A delta robot of about 19 kg, its electronics included, hangs under two parallel beams. This part joins the robot's hub to them, and a robot taken down for service must return to its exact place. The datum is the hub's axis, with x across the beams.

- Below: three columns, 20 mm in diameter, with M8 threads in their ends, on a radius of 88 mm at 15, 135 and 255°
- Above: two beams 40 mm wide at x = ±100, lying flat on it; M6 screws come down through them at y = ±100 and reach 11.5 mm below the beams
- The beam at x = 100 has holes for 6 mm dowels at y = ±60
- Also above: an electronics box on four M4 studs, 128 x 180 mm apart
- Thirteen leads of 3 to 6 mm pass down the middle
- Two a year

All the interfaces lie in one plane, so a flat plate does the job: 6061-T6, 240 x 240 x 10 mm, laser-cut, with the holes drilled, tapped and reamed in a jig.

The 10 mm come from the threads. The robot hangs on four M6 screws, and 10 mm gives each a full 1.7 diameters of thread without nuts. The M4 studs get threads as well.

The column at 15° stands at x = 85, under a beam that covers x = 80 to 120. A raised head there would keep the beam off the plate, so all three M8 screws are countersunk.

Two reamed 6 mm holes take the dowels that bring the robot back to its place. The 56 mm bore passes the thirteen leads loosely.

The part in CadQuery (millimetres):

```python
"""Top plate."""

import math
import cadquery as cq

CLEAR = {3: 3.4, 4: 4.5, 5: 5.5, 6: 6.6, 8: 9}  # clearance holes
SUNK_HEAD = {3: (6.72, 2), 6: (13.44, 4), 8: (17.92, 5)}  # ISO 10642: across, key
AZIMUTHS = (-60, 60, 180)
BEARER_X = 100  # each side of a robot
BEARER_DOWELS = (-60, 60)
BIG_DOWEL_D = 6
TOP_PLATE, TOP_PLATE_T, TOP_PLATE_BORE = 240, 10, 56
COLUMN_R = 88
COLUMN_TURN = 75
BOX_FEET = (128, 180)


def polar(r, degrees):
    return r * math.cos(math.radians(degrees)), r * math.sin(math.radians(degrees))


COLUMNS = [polar(COLUMN_R, COLUMN_TURN + turn) for turn in AZIMUTHS]

result = (
    cq.Workplane("XY")
    .box(TOP_PLATE, TOP_PLATE, TOP_PLATE_T, centered=(True, True, False))
    .edges("|Z")
    .fillet(15)
    .faces(">Z")
    .workplane(origin=(0, 0, TOP_PLATE_T))
    .hole(TOP_PLATE_BORE)
    .pushPoints(COLUMNS)
    .cskHole(CLEAR[8], SUNK_HEAD[8][0], 90)
    .rarray(2 * BEARER_X, 2 * BEARER_X, 2, 2)
    .hole(6)
    .pushPoints([(BEARER_X, y) for y in BEARER_DOWELS])
    .hole(BIG_DOWEL_D)
    .rarray(*BOX_FEET, 2, 2)
    .hole(4)
)
```
